A delivery cart's load deck is a welded frame of steel joists that is set down on four posts, and at each corner this part carries the load from the joists to the post and takes the M8 bolt that holds the deck down. From the bolt's axis, the post's cap is 52 mm square and flat on top, the cross joist's inner face lies 40 mm away along the cart and the side joist's inner face 110 mm away across it, the two meeting in a welded corner, and both joists stand level with the cap's top. With 150 kg placed off centre one corner carries about 1,000 N, the posts' positions vary by about a millimetre after welding, and the yearly need is 600.

The load has to cross from two joists to a post that stands inside their corner. A flat plate welded to both joists does that directly, and laser cutting from 5 mm S235 gives it in one step.

It fills the corner from 25 mm behind the bolt to the joists' faces, 65 x 135 mm, so it bears on nearly the whole cap. The shorter way to a joist is 40 mm, of which the cap supports 26. If the whole 1,000 N comes in there, it acts on a lever of 14 mm. Over some 80 mm of plate that is 14 N m and 42 MPa.

The hole is 11 mm for an M8 bolt, 1.5 mm of play each way for the welded posts, and a 16 mm washer still covers it.

A 6 mm chamfer on the outer corner clears the weld between the joists.

The part in FreeCAD (millimetres):

```python
"""Deck gusset. About its bolt; it fills the corner between two joists."""

import FreeCAD as App
import Part
from FreeCAD import Vector

CROSS_X = 230
LONG_Y = 135
JOIST_W = 20
JOIST_X = 280
JOIST_Y = 255
GUSSET_T = 5
GUSSET_EDGE = 25
GUSSET_HOLE = 11

x, y = JOIST_X - JOIST_W / 2 - CROSS_X, JOIST_Y - JOIST_W / 2 - LONG_Y
z = -GUSSET_T / 2
plan = Part.makePolygon([
    Vector(-GUSSET_EDGE, -GUSSET_EDGE, z),
    Vector(x, -GUSSET_EDGE, z),
    Vector(x, y - 6, z),
    Vector(x - 6, y, z),
    Vector(-GUSSET_EDGE, y, z),
    Vector(-GUSSET_EDGE, -GUSSET_EDGE, z),
])
gusset = Part.Face(plan).extrude(Vector(0, 0, GUSSET_T))
gusset = gusset.cut(Part.makeCylinder(GUSSET_HOLE / 2, GUSSET_T + 2, Vector(0, 0, z - 1)))

result = gusset
Part.show(result)
```
